Wanted: the inner cover of a hub motor for an indoor robot's wheel, 6,000 a year. It turns with the wheel, closes the drum, carries a bearing and drives a brake disc. Dimensions in mm from the drum's open rim.

- Drum: 136 outside, bore 124, six M3 threads on a 130 circle. The magnets start 6 inside.
- Sealed bearing 6003 (35 outside, 10 wide): from 4 outside to 6 inside. Its outer ring is pressed in and takes 450 N radially.
- Encoder's code ring: bore 43, outside 62, from 3.5 to 6 inside; it must run true with the bearing.
- Brake disc: hexagonal hole 34 across flats, from 13 to 16 outside, 8 N m. The brake's housing begins 10.5 outside. A 42 hole in it surrounds the drive and ends 20 outside.
- A fixed 17 axle passes through.
- Carpet fibres must stay out.

One piece has to centre three things on the same axis: drum, bearing and code ring. A die casting in A380 gives the shape, with 0.5 mm left on the critical faces. These are then turned in one chucking, so they run true to each other.

The flange is 4 mm thick. A 3 mm spigot of 123.94 mm centres it in the drum and closes the joint against fibres. The bearing sits in a 34.98 mm bore against a shoulder that touches only its outer ring. Round the same boss, a 42.96 mm pilot with a step takes the code ring.

The hexagon is cast on, so the brake needs no separate driver. It is 34 mm across flats at its root and tapers by 0.75° for the die. It ends 18 mm outside the rim, 2 mm short of the housing's floor. Its bore, 27 mm at the root, clears the axle and keeps the wall near 3.5 mm. Six 3.4 mm holes take the M3 screws.

The part in FreeCAD (millimetres):

```python
"""Hub cover. The drum's open rim lies at z = -19, and z runs into the drum."""

import math

import FreeCAD as App
import Part
from FreeCAD import Vector

DRUM_D = 136
DRUM_BORE = 124
DRUM_Z = (-19, 23)
DRUM_DRAFT = 0.75
DRUM_WALL = 4
DRUM_PCD = 130
BEARINGS = {"6002": (15, 32, 9, 20.4), "6003": (17, 35, 10, 22.8)}  # ISO 15: bore, outside, width, inner ring
SEATS = {number: sizes[1] - 0.02 for number, sizes in BEARINGS.items()}  # housing bores, ISO 286 N7: the outer rings turn
INNER_BEARING_Z = -23
CODE_BORE = 43
CODE_Z = (-15.5, -13)
BRAKE_HEX = 34
HEX_Z = -37


def slope(angle):
    return math.tan(math.radians(angle))


def polar(r, azimuth):
    return r * math.sin(math.radians(azimuth)), -r * math.cos(math.radians(azimuth))


def rod(at, along, d, length, taper=0):
    """A round boss or hole from a point; it widens by the taper, in degrees a side."""
    if taper:
        return Part.makeCone(d / 2, d / 2 + length * slope(taper), length, at, along)
    return Part.makeCylinder(d / 2, length, at, along)


Z = Vector(0, 0, 1)
NZ = Vector(0, 0, -1)


def broken(rows):
    """The closed profile through rows, as radius and z, with its corners broken."""
    points, out = [Vector(row[0] / 2, 0, row[1]) for row in rows], []
    for k, (row, p) in enumerate(zip(rows, points)):
        if len(row) > 2:
            out += [p + (q - p).normalize() * row[2] for q in (points[k - 1], points[(k + 1) % len(rows)])]
        else:
            out.append(p)
    return out


def turned(rows):
    points = broken(rows)
    profile = Part.Face(Part.makePolygon(points + points[:1]))
    return profile.revolve(Vector(0, 0, 0), Z, 360)


def hexagon(flats, z):
    corners = [Vector(flats / math.sqrt(3) * math.cos(math.radians(60 * k)),
                      flats / math.sqrt(3) * math.sin(math.radians(60 * k)), z) for k in range(6)]
    return Part.makePolygon(corners + corners[:1])


DRUM_SCREWS = [polar(DRUM_PCD / 2, 60 * k) for k in range(6)]
HUB_COVER_Z, SPIGOT_D, SPIGOT_L, CODE_PILOT = DRUM_Z[0] - DRUM_WALL, DRUM_BORE - 0.06, 3, CODE_BORE - 0.04


def hub_cover():
    """A turned pilot centres the code ring, and a hexagon drives the brake's disc."""
    seat, width, face, back = SEATS["6003"], BEARINGS["6003"][2], DRUM_Z[0], HUB_COVER_Z
    boss, lead_in = INNER_BEARING_Z + width, 0.5
    body = turned([(seat - 8, back - 3), (seat + 8, back - 3), (seat + 10, back), (DRUM_D - 0.4, back), (DRUM_D, face),
                   (SPIGOT_D, face), (SPIGOT_D, face + SPIGOT_L, lead_in), (SPIGOT_D - 6, face + SPIGOT_L), (SPIGOT_D - 7, face),
                   (CODE_BORE + 5, face), (CODE_BORE + 4, CODE_Z[0]),
                   (CODE_PILOT, CODE_Z[0]), (CODE_PILOT, boss, lead_in),
                   (seat, boss, lead_in), (seat, INNER_BEARING_Z), (seat - 7.6, INNER_BEARING_Z)])
    length = back - 3 - HEX_Z
    drive = Part.makeLoft([hexagon(BRAKE_HEX, back - 3),
                           hexagon(BRAKE_HEX - 2 * length * slope(DRUM_DRAFT), HEX_Z)], True, True)
    drive = drive.cut(rod(Vector(0, 0, back - 3), NZ, seat - 8, back - HEX_Z, -2))
    return body.fuse(drive).removeSplitter()


cover = hub_cover()
cover = cover.cut([rod(Vector(x, y, HUB_COVER_Z), Z, 3.4, DRUM_WALL) for x, y in DRUM_SCREWS])

result = cover
Part.show(result)
```
